- Fills the space between steering bush and handlebar on a child's tricycle. It hides the weld under the bar and stops the fork from dropping out when the frame is lifted.
- Datum: the upper face of the top bush, whose flange is 34.2 mm across.
- Stem: 25.4 mm tube plus paint, standing 4.5 mm above the datum.
- Handlebar: level 22 mm tube with its underside 12.5 mm above the datum. A weld runs round a 16 mm neck beneath it.
- A 22 mm spigot fixed to the bar is lowered through the part into the stem. A bolt and wedge clamp it against the front of the stem's bore, so the bar's axis lies 0.23 mm forward of the stem's.
- Leave 0.5 mm of end float over the bush.
- Load: under 60 N, pressing bar and bush together.
- Within reach of a child's hands and face; outdoors.
- 20,000 a year.

The load is small, but the part rubs on a bush in wet sand, so I choose HDPE, injection moulded.

The base is 37 mm across and covers the bush's flange. The part is 23 mm high, up to the bar's axis, and the bar lies 11 mm deep in a saddle cut across its top. The bar therefore turns the collar with it. The height is there to hide the weld: level with the top of a 17 mm collar the bar would be only 18.4 mm wide, over a 23 mm hole, and a gap of 2 to 2.5 mm would stay open on either side. At its axis the bar is 22 mm wide, which leaves 0.3 mm in front and 0.7 mm behind. The saddle's radius is 11.2 mm, 0.2 mm more than the bar's, so that the painted bar goes in. The two touch at the bottom, and the saddle's sides come to stand 0.2 mm clear at the top. The upper edge is rounded by 4 mm.

A solid block would sink as it cools, so the inside is hollow with a 3 mm wall. Four 1.8 mm ribs reach in to 25.8 mm across and centre the collar on the stem. The hole in the top is 23 mm, so that the 22 mm spigot passes on its way into the stem. Walls and bore have one degree of draft, and a single core forms the inside.

The part in OpenSCAD (millimetres):

```openscad
/*
Collar.

The origin is on the stem's axis at the collar's base, 0.5 mm above the bush's upper face.
Z points up the stem, the bar runs along X, and -Y is forward.
HEAD_AT, BAR_AT and COLLAR_AT are heights up the stem's axis from the fork's crown.
*/

$fn = 96;

PLAY = 0.4;
FLOAT = 0.5;
TUBE_D = 22;
STEM_D = 25.4;
STEM_WALL = 1.5;
HEAD_L = 73;
HEAD_AT = 25;
BUSH_FLANGE = 2.5;
COLLAR_D = 37;
COLLAR_H = 23; // up to the bar's axis, to hide the weld
COLLAR_WALL = 3;
COLLAR_BORE = 23;
SPIGOT_D = 22;
WEDGE_TIGHT = 0.06;
BAR_AT = 124;
RIB = 1.8;
SPREAD = STEM_D - 2 * STEM_WALL - SPIGOT_D + WEDGE_TIGHT; // the bolt spreads spigot and wedge against opposite sides of the stem's bore
COLLAR_AT = HEAD_AT + HEAD_L + BUSH_FLANGE + FLOAT;

TAPER = 1; // degrees
FILLET = 4;
EPS = 0.01;

// change in radius over a height h
function draft(h) = h * tan(TAPER);

module body() {
    z = COLLAR_H - FILLET;
    x = COLLAR_D / 2 - draft(z) - FILLET / cos(TAPER);
    steps = $fn / 4;
    rotate_extrude()
        polygon(concat(
            [[0, 0], [COLLAR_D / 2, 0]],
            [for (i = [0:steps])
                let (a = TAPER + (90 - TAPER) * i / steps)
                [x + FILLET * cos(a), z + FILLET * sin(a)]],
            [[0, COLLAR_H]]
        ));
}

// thickens upwards, with corners that round off as it grows
module rib() {
    length = COLLAR_D - STEM_D - PLAY;
    hull()
        for (x = [-1, 1], y = [-1, 1])
            translate([COLLAR_D / 2 + x * length / 2, y * RIB / 2, -2 * EPS])
                cylinder(h = COLLAR_H, r1 = 0, r2 = draft(COLLAR_H));
}

// hollow, with four ribs that centre it on the stem
module core() {
    r = COLLAR_D / 2 - COLLAR_WALL;
    h = COLLAR_H - COLLAR_WALL;
    difference() {
        translate([0, 0, -EPS])
            cylinder(h = h + EPS, r1 = r + draft(EPS), r2 = r - draft(h));
        for (a = [45:90:315])
            rotate([0, 0, a])
                rib();
    }
}

// the bore has its nominal size at the top and widens downwards
module bore() {
    translate([0, 0, -EPS])
        cylinder(
            h = COLLAR_H + 2 * EPS,
            r1 = COLLAR_BORE / 2 + draft(COLLAR_H + EPS),
            r2 = COLLAR_BORE / 2 - draft(EPS)
        );
}

// the saddle is wider than the bar, for its paint, and touches it at the bottom
module bar() {
    translate([0, -SPREAD / 2, BAR_AT - COLLAR_AT + PLAY / 2])
        rotate([0, 90, 0])
            cylinder(h = 2 * COLLAR_D, d = TUBE_D + PLAY, center = true);
}

difference() {
    body();
    core();
    bore();
    bar();
}
```
